Rubber mounts under a van carry its particulate filter by two round pins. Design the pin, measuring from the front face of the bracket that holds it.

- The mount takes an 18 mm pin and grips it from 10 to 70 mm ahead of the face. The fitter pushes the pin in by hand, so it must enter easily.
- The bracket has two steel flanges, 32 mm apart over their outer faces, each with a half-round seat 18.4 mm wide.
- Worst load: 245 N across the pin, taken at the mount's far edge.
- The pin doesn't move in the bracket. Water, salt and stones reach it.
- Low mass is welcome.
- Both pins are the same, making 6,000 a year.

The mount fixes 18 mm outside, and the load is modest, so a tube will do. With a 2.5 mm wall the section modulus is 417 mm³, and 245 N at 70 mm gives 41 MPa. S235 yields at 235 MPa, welds well to the bracket and is cheap. It does need paint against the salt.

I saw the tube to 117 mm: 81 mm ahead of the bracket's face, 32 mm across its two seats, and 4 mm beyond for the rear weld. Lying in both seats, the pin is held straight while it is welded.

The first 9 mm are turned in a smooth curve down to 15.5 mm, so the tip finds the rubber's hole and doesn't cut it. The full diameter starts 72 mm ahead of the face, just beyond the mount's grip. The bore stays as it comes.

The model, in FreeCAD:

```python
"""Hanger pin. The tip is at z = 0, rounded in to enter a rubber mount."""

import math

import FreeCAD as App
import Part
from FreeCAD import Vector

PIN_D = 18
PIN_WALL = 2.5
PIN_L = 117
PIN_TIP_D = 15.5
PIN_TAPER_L = 9

bore, outside = PIN_D / 2 - PIN_WALL, PIN_D / 2

# The tip arc runs tangent into the outside of the pin
inset = outside - PIN_TIP_D / 2
tip_r = (inset**2 + PIN_TAPER_L**2) / (2 * inset)
half_angle = math.asin(PIN_TAPER_L / tip_r) / 2
arc_mid = Vector(
    outside - tip_r * (1 - math.cos(half_angle)),
    0,
    PIN_TAPER_L - tip_r * math.sin(half_angle),
)

tip = Vector(PIN_TIP_D / 2, 0, 0)
taper_end = Vector(outside, 0, PIN_TAPER_L)
sides = Part.makePolygon([
    tip,
    Vector(bore, 0, 0),
    Vector(bore, 0, PIN_L),
    Vector(outside, 0, PIN_L),
    taper_end,
])
tip_arc = Part.Arc(taper_end, arc_mid, tip).toShape()
profile = Part.Face(Part.Wire(sides.Edges + [tip_arc]))
pin = profile.revolve(Vector(0, 0, 0), Vector(0, 0, 1), 360)

result = pin
Part.show(result)
```
